Two plates tie the left and right rails of a toy truck's frame together. Each lies across eight separate elements, and presses onto one row of twelve studs, 4.8 mm across and 1.7 mm high, on an 8 mm pitch. From the middle outward, on each side:

- a short brick has the studs at 4 and 12 mm
- another has those at 20 and 28 mm
- the rail has the one at 36 mm
- its doubler has the one at 44 mm

The plate sets the places of all eight. The two studs of a short brick may be a quarter of a millimetre off their pitch. More plates press onto the top, one layer being 3.2 mm high. When the truck is lifted by one rail, this plate's share of the bending is about 0.14 N m. Two are needed a year.

Each element below needs one seat that locates it, and no more. So the seats at 4, 20, 36 and 44 mm on each side are round, 4.75 mm across. Those at 12 and 28 mm are each a short brick's second stud, and are slots 5.45 mm long. They grip across the row and give 0.35 mm each way along it.

Between a short brick and the rail, at 32 mm, nothing below bridges the joint, so the plate must bend there without help. It is printed in PA12 and left solid between its seats. At a seat the roof is 1.4 mm and the side walls 1.5 mm, a section modulus of about 6.4 mm³: 140 / 6.4 = 22 MPa, against some 48 for the material. The plate is 95.8 by 7.8 mm, and carries twelve solid studs with a 0.3 mm bevel.

The part in FreeCAD (millimetres):

```python
"""Plate 1x12. It lies across four short bricks, both rails and both doublers."""

import FreeCAD as App
import Part
from FreeCAD import Vector

P = 8  # stud and hole pitch
GAP = 0.1  # every element stays this far inside its grid cell
PLATE = 3.2
STUD_D = 4.8
STUD_H = 1.7
SEAT_FLOAT = 0.35  # a stud may lie this far off its place, each way, along a slotted seat
GRIP = 0.05  # interference of studs, axles and friction pins: 1 % of strain
LEAD = 0.3  # lead-in chamfers
RAIL_Y = 36


def turned(*points):
    """The solid that a profile of (radius, z) sweeps about Z."""
    profile = [Vector(r, 0, z) for r, z in points]
    face = Part.Face(Part.makePolygon(profile + profile[:1]))
    return face.revolve(Vector(0, 0, 0), Vector(0, 0, 1), 360)


def stud():
    top = [(STUD_D / 2, STUD_H - LEAD), (STUD_D / 2 - LEAD, STUD_H)]
    return turned((0, 0), (STUD_D / 2, 0), *top, (0, STUD_H))


def stud_row(count):
    return [(k - (count - 1) / 2) * P for k in range(count)]


def slot(x, half, r, depth):
    a, b = x - half, x + half
    wire = Part.Wire([
        Part.LineSegment(Vector(a, -r, 0), Vector(b, -r, 0)).toShape(),
        Part.Arc(Vector(b, -r, 0), Vector(b + r, 0, 0), Vector(b, r, 0)).toShape(),
        Part.LineSegment(Vector(b, r, 0), Vector(a, r, 0)).toShape(),
        Part.Arc(Vector(a, r, 0), Vector(a - r, 0, 0), Vector(a, -r, 0)).toShape(),
    ])
    return Part.Face(wire).extrude(Vector(0, 0, depth))


nx = 12
locating = [side * y for side in (-1, 1) for y in (P / 2, 2.5 * P, RAIL_Y, RAIL_Y + P)]

seat_d = STUD_D - GRIP
length = nx * P - 2 * GAP
width = P - 2 * GAP
part = Part.makeBox(length, width, PLATE, Vector(-length / 2, -width / 2, 0))

seats = [Part.makeCylinder(seat_d / 2, STUD_H + GAP, Vector(x, 0, 0)) for x in locating]
seats += [slot(x, SEAT_FLOAT, seat_d / 2, STUD_H + GAP) for x in stud_row(nx) if x not in locating]
part = part.cut(seats)

studs = [stud().translated(Vector(x, 0, PLATE)) for x in stud_row(nx)]
part = part.multiFuse(studs).removeSplitter()

result = part
Part.show(result)
```
